- The trunk cables along one side of a lifting robot need a support that keeps them off the moving lift.
- Datum: top of two equipment trays, at the vehicle's centre; x across, y along, z up.
- It may share the trays' M5 screws at (-203, -182) and (-203, +182). There is no support between them.
- The lift's edge travels up and down at x = -220, for |y| < 80, as high as z = 56.
- The outer cover's inner face is at x = -238.5.
- Cables: up to 6 mm thick, stacked about 45 high, on the cover side. Two of them cross from the tray side near y = -170, z = 14 to 19.
- Light load: the cables' weight and a tug while wiring. 200 a year.

Only 18.5 mm lies between lift and cover, so the support has to be a thin upright web. I place 2 mm of S235 with its inner face at x = -222. That leaves 2 mm to the lift and 14.5 mm for the cables.

It spans 364 between its screws. A 5 N push at the middle bows a web 56 deep by about 0.6 mm, so the lift stays clear. Aluminium of the same thickness would bow three times as far.

The web reaches z = 62, above both the cable stack and the lift's highest point. At y = ±142, pairs of slots 48 apart let a tie go round the whole stack. A 32 x 16 window with round corners passes the two crossing cables. On its bare laser-cut edge they would chafe as the robot drives, so I line it with a notched push-on edge strip for 2 mm sheet, about 88 long and at most 2 thick. It grips at most 5 deep, as only 5 of web lies below the window. It goes on after plating and before the cables are laid, with its ends meeting at the top. That leaves 28 x 12, and the cables cross up to 2 higher, which they take easily.

Both feet turn inward to the trays' screws and lie on one bend line, so the laser-cut blank needs a single stroke of the brake before it is zinc plated.

The model, in build123d:

```python
"""Harness rail."""

from functools import cache
from build123d import *

TRAY_Z = 230
TRAY_T = 4
TRAY_TOP = TRAY_Z + TRAY_T
TRAY_POSTS = [(x, y) for x in (-203, 203) for y in (-350, -182)]
HARNESS_X, HARNESS_T, HARNESS_H, HARNESS_FOOT, TIE_Y, TIE_Z = -222, 2, 62, 14, 142, (245, 290)
CLEAR = {3: 3.4, 4: 4.5, 5: 5.5, 6: 6.6, 8: 9, 10: 11}
LOW = (Align.CENTER, Align.CENTER, Align.MIN)


def side(sign, x, y, z):
    """A place on an upright face that looks to the right (1) or to the left (-1): x to the viewer's right, y up, z outward."""
    return Location(Plane((sign * x, y, z), x_dir=(0, sign, 0), z_dir=(sign, 0, 0)))


def round_at(points, d, z0, z1, mode=Mode.ADD):
    with Locations(*[(x, y, z0) for x, y in points]):
        Cylinder(d / 2, z1 - z0, align=LOW, mode=mode)


def bore(d, z0, z1, points=((0, 0),)):
    round_at(points, d, z0, z1, Mode.SUBTRACT)


def block(x0, x1, y0, y1, z0, z1, mode=Mode.ADD):
    with Locations(((x0 + x1) / 2, (y0 + y1) / 2, (z0 + z1) / 2)):
        Box(abs(x1 - x0), abs(y1 - y0), abs(z1 - z0), mode=mode)


def cut_through(place, sketch, depth):
    extrude(place * sketch, amount=depth, dir=-Plane(place).z_dir, mode=Mode.SUBTRACT)


def opening(w, h, r):
    with BuildSketch() as sketch:
        RectangleRounded(w, h, r)
    return sketch.sketch


def angle_section(a, b, t, r):
    """A bent strip's section: outer corner at the origin, legs a along x and b along y, inner radius r."""
    with BuildSketch() as sketch:
        Polygon((0, 0), (a, 0), (a, t), (t, t), (t, b), (0, b), align=None)
        fillet(sketch.vertices().sort_by_distance((t, t, 0))[0], r)
        fillet(sketch.vertices().sort_by_distance((0, 0, 0))[0], r + t)
    return sketch.sketch


def flange(corner, leg_a, leg_b, section, length):
    """A length of that section, centred on corner, with its legs along the two directions."""
    normal = Vector(leg_a).cross(Vector(leg_b))
    plane = Plane(Vector(corner) - normal * (length / 2), x_dir=leg_a, z_dir=normal)
    extrude(plane * section, amount=length, dir=normal)


@cache
def make_harness_rail():
    """Stands on both trays, carries the trunk cables and keeps them off the moving lift frame."""
    (x, y), t, outer = TRAY_POSTS[1], HARNESS_T, HARNESS_X - HARNESS_T
    end, face = HARNESS_FOOT / 2 - y, lambda y, z: side(-1, -outer, y, z - TRAY_TOP)
    with BuildPart() as rail:
        block(outer, HARNESS_X, -end, end, 3 * t, HARNESS_H)
        for s in (-1, 1):
            flange((outer, s * y, 0), (1, 0, 0), (0, 0, 1), angle_section(x - outer + 8, 4 * t, t, t), HARNESS_FOOT)
            for z in (TIE_Z[0] - 1.5, TIE_Z[1] + 1.5):  # slots for the ties
                cut_through(face(s * TIE_Y, z), opening(6, 3, 1), t)
        cut_through(face(-167, 253), opening(32, 16, 5), t)  # the controller's two trunks come through here, on an edge strip
        bore(CLEAR[5], 0, t, [(x, y), (x, -y)])
    return rail.part


result = make_harness_rail()
```
